- The part that turns with the shaft in a holding brake, and is squeezed to stop it.
- Two steel plates grip it, 6.0 mm apart when the brake is on and 6.2 when it is off. The front plate has a 52 bore, the rear one 27.
- Clamping force 379 N; it must hold at least 5 N m.
- Three 6 mm posts stand round it on a 69 circle.
- It slides on a steel hub, 26.92 square with corners cut to 35 diameter, which reaches 5.2 into the space from the front plate's side. It is pushed over the hub front face first, without a view of it.
- Holds at rest, with a few emergency stops from 3,000 rpm.
- 3,000 a year.

Torque grows with radius, so the disc is as large as the posts allow: 62, with 0.5 to spare. Both faces are sunk by 0.4 inside a 53 diameter, which leaves only an outer ring to rub. Its mean radius is 28.75 mm, and 5 N m then needs a friction of just 5 / (2 × 379 × 0.02875) = 0.23. A lining of 0.35 holds 7.6 N m. Pressure is 379 N on 813 mm², or 0.47 MPa.

The whole disc is friction compound on a bakelite base, pressed hot in a shut mould, so nothing has to be bonded to a carrier. Both faces are then turned to 6.0, since this thickness sets the brake's free travel.

The 27 square hole is broached, with R2 corners. Its front edge opens by 0.7 a side, so the hub finds its way in when nobody can see it.

The part in CadQuery (millimetres):

```python
"""Friction disc."""

import cadquery as cq

DISC_T = 6
DISC_D = 62
DISC_RING_D = 53
DISC_RELIEF = 0.4
HUB_W = 27
DISC_CORNER_R, DISC_LEAD = 2, 0.7


def turned(*profile):
    """A solid of revolution from (diameter, z) points."""
    return (
        cq.Workplane("XZ")
        .polyline([(d / 2, z) for d, z in profile])
        .close()
        .revolve(360, (0, 0, 0), (0, 1, 0))
    )


def disc_relief(face, way):
    """The shallow dish in one face of the friction disc."""
    floor = face + way * DISC_RELIEF
    return turned((0, face), (DISC_RING_D, face), (DISC_RING_D - 2 * DISC_RELIEF, floor), (0, floor))


def rounded_square(width, radius):
    """A square sketch with rounded corners."""
    return cq.Sketch().rect(width, width).vertices().fillet(radius)


def disc_mouth():
    """The lead-in of the square hole, on the side that meets the hub first."""
    return (
        cq.Workplane("XY", origin=(0, 0, DISC_RELIEF))
        .placeSketch(rounded_square(HUB_W + 2 * DISC_LEAD, DISC_CORNER_R + DISC_LEAD))
        .extrude(2 * DISC_LEAD, taper=45)
    )


hub_hole = cq.Workplane("XY").placeSketch(rounded_square(HUB_W, DISC_CORNER_R)).extrude(DISC_T)

disc = (
    cq.Workplane("XY")
    .circle(DISC_D / 2)
    .extrude(DISC_T)
    .cut(hub_hole)
    .cut(disc_relief(0, 1))
    .cut(disc_relief(DISC_T, -1))
    .cut(disc_mouth())
)

result = disc
```
